- Lifts a small indoor quadcopter; turns anticlockwise seen from above.
- Datum: centre of the hub's underside, z up; mm.
- Motor shaft 1.0 across, its end at z 3.5. No other drive feature. The user pulls worn propellers off and presses new ones on.
- The motor housing's top is at z -0.7, up to radius 4.1.
- Neighbouring rotor axes are 67.9 away. The body's corner lies under the disc from radius 19 outward and rises to z -0.6 at radius 24.
- Thrust 9 g in hover; 15 g wanted at 23,000 rpm, for about 0.75 N mm.
- A clockwise propeller is sold in the same bag; users must be able to tell them apart.
- It strikes walls and furniture.
- Quantity: 400,000 a year.

The blades will hit things, so they are PA6, which bends before it breaks. Injection moulding gives a twisted blade at this volume.

The diameter is 48 mm, which leaves 20 mm to the next disc. The chord is widest, 7.4 mm, at radius 13, and the pitch falls from 35° near the hub to 16° at the tip. The section is flat below and arched above, 0.75 mm thick in the middle, with upright 0.45 mm edges where the mould halves meet. Toward the tip the blade rises enough to clear the body's corner by about 1.9 mm.

The hub is 3.4 mm across and 4.3 mm tall. Its bore has three flats at 0.9 mm that crush on the 1 mm shaft; between them the hub isn't strained. The shaft's end meets a shoulder at 3.5 mm, which sets the height. A raised dot under each blade marks this hand.

CAD program (CadQuery, mm):

```python
"""Propeller CCW."""

import math
import cadquery as cq

PLAY = 0.1  # the dot's root is sunk this deep in the blade
EDGE = 0.3  # broken edges and lead-ins
MARK_D, MARK_H = 1.2, 0.3  # a dot under each anticlockwise blade
SHAFT_D, SHAFT_OUT = 1, 5
GRIP = 0.1  # interference of the bore's flats and the shaft, across
Z_MOTOR = 26.3  # the motor's front face; this and Z_PROP, the hub's underside, are heights in the whole craft
Z_PROP, PROP_HUB_D, PROP_HUB_H, PROP_HUB_EDGE_R = 27.8, 3.4, 4.3, 0.5
PROP_BORE_D, PROP_VENT_D, PROP_SEAT = 1.05, 0.4, Z_MOTOR + SHAFT_OUT - Z_PROP  # the shaft's end meets a shoulder
BLADE_EDGE, BLADE_T = 0.45, 0.75
BLADE = [(0.8, 3.8, 48, 1.9), (4, 5.2, 35, 1.8), (8, 6.7, 27, 1.6), (13, 7.4, 22, 1.5), (17.5, 6.5, 19, 1.6),
         (21, 4.7, 17, 1.7), (23, 2.7, 16, 1.7), (23.9, 0.9, 16, 1.7)]


def polar(r, degrees):
    return r * math.cos(math.radians(degrees)), r * math.sin(math.radians(degrees))


def mark():
    """A raised dot that points down."""
    return cq.Workplane(obj=cq.Solid.makeCone(
        MARK_D / 2 - MARK_H, MARK_D / 2 + PLAY, MARK_H + PLAY, pnt=cq.Vector(0, 0, -MARK_H)))


def blade_section(row, hand):
    """Flat below and arched above, with upright edges for the mould. hand: 1 anticlockwise, -1 clockwise."""
    radius, chord, pitch, height = row
    across, rise = polar(chord / 2, pitch)
    edge = BLADE_EDGE / math.cos(math.radians(pitch)) / 2
    crown = edge + (BLADE_T - BLADE_EDGE) * min(1, chord / 5)
    return (
        cq.Workplane("YZ", origin=(radius, 0, 0))
        .polyline([(across, height + hand * rise + edge), (across, height + hand * rise - edge),
                   (-across, height - hand * rise - edge), (-across, height - hand * rise + edge)])
        .threePointArc((0, height + crown), (across, height + hand * rise + edge))
        .close()
        .val()
    )


hand = 1

blade = cq.Workplane(obj=cq.Solid.makeLoft([blade_section(row, hand) for row in BLADE]))
if hand > 0:
    radius, _, pitch, height = BLADE[2]
    blade = blade.union(
        mark()
        .translate((0, 0, -BLADE_EDGE / 2))
        .rotate((0, 0, 0), (1, 0, 0), pitch)
        .translate((radius, 0, height))
    )

hub = cq.Workplane("XY").circle(PROP_HUB_D / 2).extrude(PROP_HUB_H).edges(">Z").fillet(PROP_HUB_EDGE_R)

# three flats crush on the shaft, and leave the hub unstrained between them
flats = (
    cq.Workplane("XY")
    .polyline([polar(SHAFT_D - GRIP, turn) for turn in (0, 120, 240)])
    .close()
    .extrude(PROP_SEAT)
)
bore = cq.Workplane("XY").circle(PROP_BORE_D / 2).extrude(PROP_SEAT).intersect(flats)
vent = cq.Workplane("XY").circle(PROP_VENT_D / 2).extrude(PROP_HUB_H)
lead_in = cq.Workplane(obj=cq.Solid.makeCone(SHAFT_D / 2 + 0.2, SHAFT_D / 2 - GRIP, EDGE))

result = (
    hub.union(blade)
    .union(blade.rotate((0, 0, 0), (0, 0, 1), 180))
    .cut(bore)
    .cut(vent)
    .cut(lead_in)
)
```
